A chair's footrest drops onto a round steel pin, and must lock there by itself.

Datum: the axis on which this part turns, a 7 mm rivet shoulder that leaves 3.3 mm for the part's thickness.
- The footrest's underside is 16.5 mm above the axis.
- When landed, the pin (14 mm in diameter) is centred 16.2 mm straight below the axis. It arrives from below.
- A 9 mm coil spring presses down on the part, 22 mm to the side of the axis, toward the footrest's tip. Its lower end sits 6 mm below the axis.
- A foot on the far end of the footrest pulls this part up against the pin with 230 N; it mustn't let go.
- Released by squeezing with the fingers toward the footrest.
- 6,000 a year.

It is one flat piece, blanked from 3 mm S355, so a single press stroke makes the whole shape.

The bill passes under the pin with 0.5 mm of play. It lies straight below the rivet, so an upward pull goes through the axis and has no lever to swing the hook open. Below the bill a ramp, 35 degrees from vertical, lets the arriving pin push the hook aside.

The shank has to go round the pin. It runs from 9.5 to 19 mm to the side, 2.5 mm clear of it. The 230 N bends it with a lever of 14.25 mm: 73 MPa, and 81 with the direct pull. The weakest place is higher up: a neck 5.2 mm wide, between the upper corner of the throat and the root of the tail. There the lever is 11 mm: 187 MPa, and 198 with the direct pull, a little over half the yield of 355.

A tail reaches 42 mm out for the fingers. On top of it a pip, 4.5 mm wide, keeps the spring in place. A heel above the rivet rests on the footrest's underside and stops the hook in its closed position.

The model, in CadQuery:

```python
"""Catch hook."""

from math import radians, tan
import cadquery as cq

LINK_T = 3
KNEE_D = 7
KNEE_HOLE = KNEE_D + 0.2
SUPPORT_D = 14
CATCH_DROP = 16.5
CATCH_SADDLE = 9.2
HOOK_BOSS, HOOK_THROAT, HOOK_BACK, HOOK_BILL, HOOK_RAMP, HOOK_PLAY, HOOK_R = 8.5, 9.5, 19, 6.5, 35, 0.5, 1.5
TAIL_L, TAIL_DROP, TAIL_W, PIP_X, PIP_W = 42, 6, 8, 22, 4.5  # squeezed toward the plank, the tail frees the hook
SPRING_D = 9


def hook_outline():
    """Its heel rests on the plank. The bill lies straight under the rivet, so no load opens it; the ramp below lets the pin in."""
    bill = -CATCH_SADDLE - SUPPORT_D - HOOK_PLAY
    toe = bill - (HOOK_BILL + HOOK_BOSS) / tan(radians(HOOK_RAMP))
    pip = [(PIP_X + x * PIP_W / 2, y * PIP_W - TAIL_DROP) for x, y in ((1, 0), (1, 1), (-1, 1), (-1, 0))]
    return [(-HOOK_BOSS, -HOOK_BOSS), (HOOK_THROAT, -HOOK_BOSS), (HOOK_THROAT, bill), (-HOOK_BILL, bill), (HOOK_BOSS, toe),
            (HOOK_BACK, bill - TAIL_W), (HOOK_BACK, bill + TAIL_DROP), (TAIL_L, -TAIL_DROP - TAIL_W), (TAIL_L, -TAIL_DROP), *pip,
            (PIP_X - SPRING_D, -TAIL_DROP), (HOOK_BOSS, HOOK_BOSS), (-HOOK_R, CATCH_DROP), (-HOOK_BOSS, CATCH_DROP)]


boss = cq.selectors.NearestToPointSelector((-HOOK_BOSS, -HOOK_BOSS, LINK_T / 2))
others = cq.selectors.ParallelDirSelector(cq.Vector(0, 0, 1)) - boss

hook = (
    cq.Workplane("XY")
    .polyline(hook_outline())
    .close()
    .extrude(LINK_T)
    .edges(others)
    .fillet(HOOK_R)
    .edges(boss)
    .fillet(HOOK_BOSS)
    .faces("<Z")
    .workplane(origin=(0, 0, 0))
    .hole(KNEE_HOLE)
)

result = hook
```
